An air-measuring robot needs a carrier for its three instruments that lifts out in one go, as the batteries are underneath.

Measure x from the robot's middle, positive to the left, and y forward from the battery strap's centre line. The strap is 40 mm wide. Two 30 mm rails run at x ±200 with M6 threads, flush with their tops, at y 42.5 and 147.5. The hatch above is 450 mm wide up to y 164.5, and narrows to 372 mm at y 186.5.

Fixings are all M4. The analyser (1.2 kg, on rubber mounts screwed from below) has them at x 2 and -172, y 70.5 and 126.5, and wants air under it. The pump (0.22 kg) has them at (85, 40.5) and (65, 124.5), the filter (0.08 kg) at (176, 40.5) and (160, 124.5). Pump and filter are screwed from above.

Shocks reach 5 g. It is dry there. Quantity: 30 a year.

With 1.5 kg to carry over 370 mm between the rails, a flat sheet is enough, and it stacks and lifts more easily than a folded tray. At 5 g the load is 74 N. Put in the middle, as the worst case, it makes 6.8 N m. Beside the air window 70 mm of the 2 mm sheet remains, which gives about 146 MPa. 5052-H32 yields near 195. At rest the sheet sags by less than 5 mm.

It is 428 mm wide, which leaves 11 mm on each side in the hatch. It ends 4 mm short of the strap, so either can be taken out alone. Four 6.6 mm holes fit the rails' threads.

Pump and filter get 5.4 mm holes for pressed-in M4 nuts, so nobody needs a spanner below. The analyser's mounts take screws from underneath, through plain 4.5 mm holes. A 130 x 70 mm window lies under the analyser. Everything is one laser cut.

The part in build123d (millimetres):

```python
"""Instrument tray. Lifts out under the open lid with its instruments on; strap and front battery follow, and the rear one slides into its place.

x is as in the brief, but y runs aft here and the strap's centre line is at y = 522.5: a point's y is 522.5 less its y in the brief. The sheet's underside is z = 0.
"""

from build123d import *

SIDES = (1, -1)
CUT = Mode.SUBTRACT
CLEAR = {3: 3.4, 4: 4.5, 5: 5.5, 6: 6.6, 8: 9, 10: 10.5}  # ISO 273 clearance holes
TUBE = 30
RAIL_X = 200
LOWER_Z, UPPER_Z = 202, 535
POST_Y = (322, 723)
FRAME_TOP = UPPER_Z + TUBE / 2
BAY_Z = LOWER_Z + TUBE / 2 + 4
BAY_Y = sum(POST_Y) / 2
TRAY_SCREWS, INSTRUMENT_SCREWS, STRAP_SCREWS = [[(s * RAIL_X, y) for s in SIDES for y in row] for row in ((586, 1008), (375, 480), (BAY_Y,))]
TRAY_Z = FRAME_TOP + 2


def both(points):
    """The closed outline of which points is the left half."""
    return [*points, *((-x, y) for x, y in reversed(points))]


def outline(points, radius=0):
    """A face through points, with its corners rounded."""
    turn = sum(a[0] * b[1] - b[0] * a[1] for a, b in zip(points, [*points[1:], points[0]]))
    with BuildSketch() as face:
        Polygon(*(points if turn > 0 else points[::-1]), align=None)
        if radius:
            fillet(face.vertices(), radius)
    return face.sketch


def plate(points, thickness, radius, holes=(), windows=()):
    """Laser-cut plate on z = 0; holes are (x, y, diameter), windows (x, y, width, length)."""
    with BuildPart() as cut:
        with BuildSketch():
            add(outline(points, radius))
            for x, y, d in holes:
                with Locations((x, y)):
                    Circle(d / 2, mode=CUT)
            for x, y, w, length in windows:
                with Locations((x, y)):
                    RectangleRounded(w, length, 10, mode=CUT)
        extrude(amount=thickness)
    return cut.part


UNIT_HOLE = 5.4
BUFFER_H = 15
UNITS = {
    "Traction driver": ((-272, 495, BAY_Z), (90, 140, 50)),
    "Contactor": ((-272, 635, BAY_Z), (70, 60, 70)),
    "Charger": ((272, 560, BAY_Z), (90, 190, 65)),
    "Main switch": ((58, 660, TRAY_Z), (64, 70, 48)),
    "Fuse block": ((-18, 660, TRAY_Z), (64, 70, 40)),
    "Computer": ((152, 760, TRAY_Z), (110, 140, 60)),
    "Router": ((145, 935, TRAY_Z), (90, 140, 45)),
    "Sonar unit": ((46, 1000, TRAY_Z), (66, 32, 20)),
    "Gas analyser": ((-85, 424, TRAY_Z + BUFFER_H), (160, 140, 90)),
    "Sample pump": ((75, 440, TRAY_Z), (50, 70, 60)),
    "Sample filter": ((168, 440, TRAY_Z), (40, 70, 48)),
}


def unit_feet(name):
    """The holes in the flanges at a unit's ends, in its own coordinates: four, or two on a diagonal in a small one."""
    w, length, _ = UNITS[name][1]
    x, y = (w / 2 + 7, length / 5) if w > length else (w / 5, length / 2 + 7)
    return [(s * x, t * y) for s in SIDES for t in SIDES if s == t or max(w, length) > 100]


def feet_at(*names):
    return [(UNITS[n][0][0] + x, UNITS[n][0][1] + y) for n in names for x, y in unit_feet(n)]


INSTRUMENT_UNITS = ("Sample pump", "Sample filter")
INSTRUMENT_FEET = feet_at(*INSTRUMENT_UNITS)
STRAP_W = 40
TRAY_X = RAIL_X + TUBE / 2 - 1

sizes = ((CLEAR[6], INSTRUMENT_SCREWS), (UNIT_HOLE, INSTRUMENT_FEET), (CLEAR[4], feet_at("Gas analyser")))

result = plate(both([(TRAY_X, 358), (TRAY_X, BAY_Y - STRAP_W / 2 - 4)]), TRAY_Z - FRAME_TOP, 8, [(x, y, d) for d, points in sizes for x, y in points], [(*UNITS["Gas analyser"][0][:2], 130, 70)])
```
